A sensor board stands above the steel deck of a small indoor robot, and this part keeps the distance at two points near the board's rear edge.

- Deck top to board underside: 28 mm.
- An M2.5 screw comes up through a 2.8 mm deck hole, passes this part and a 2.7 mm board hole, and ends in a threaded spacer above. It is tightened to 0.12 N·m, with threadlocker.
- The part goes in sideways, after deck and board are in place and before the screw.
- A motor's flat face lies 5.5 mm from the screw's axis.
- Load: 43 N downward on top of the screw's clamping.
- Quantity: 600 a year.

Sideways entry rules out any stud or spigot, so this is a plain sleeve with flat ends, 28 mm long. Acetal rod turns and drills easily, and the bore can be drilled from both ends.

The 2.6 mm bore guides the M2.5 screw closely. An outside diameter of 5.5 mm leaves 2.75 mm to the motor.

The clamping force is about 0.12 / (0.2 × 0.0025) = 240 N. The ends have 0.2 mm chamfers inside and out, which leave about 13 mm² of face, so the standing stress is 18 MPa. The extra 43 N brings it to 21 MPa. Acetal carries that, and the torque is kept low so that it does. But it relaxes: the steel screw hardly stretches, so as the acetal's modulus falls from about 2.8 to 1.4 GPa over some months, the clamping force halves to about 120 N. That still holds the joint shut, and the threadlocker keeps the screw from turning.

CAD program (build123d, mm):

```python
"""Front post. A plain sleeve on the long screw."""

from build123d import *

POST_D = 5.5
POST_CHAMFER = 0.2
POST_BORE = 2.6
FRONT_POST_L = 28
CUT = Mode.SUBTRACT


def disc(d, z0, z1, mode=Mode.ADD):
    """A cylinder on the Z axis between two heights."""
    with Locations((0, 0, (z0 + z1) / 2)):
        Cylinder(d / 2, abs(z1 - z0), mode=mode)


length = FRONT_POST_L
bore = POST_BORE

with BuildPart() as body:
    disc(POST_D, 0, length)
    disc(bore, 0, length, CUT)
    chamfer(body.edges().filter_by(GeomType.CIRCLE), POST_CHAMFER)

result = body.part
```
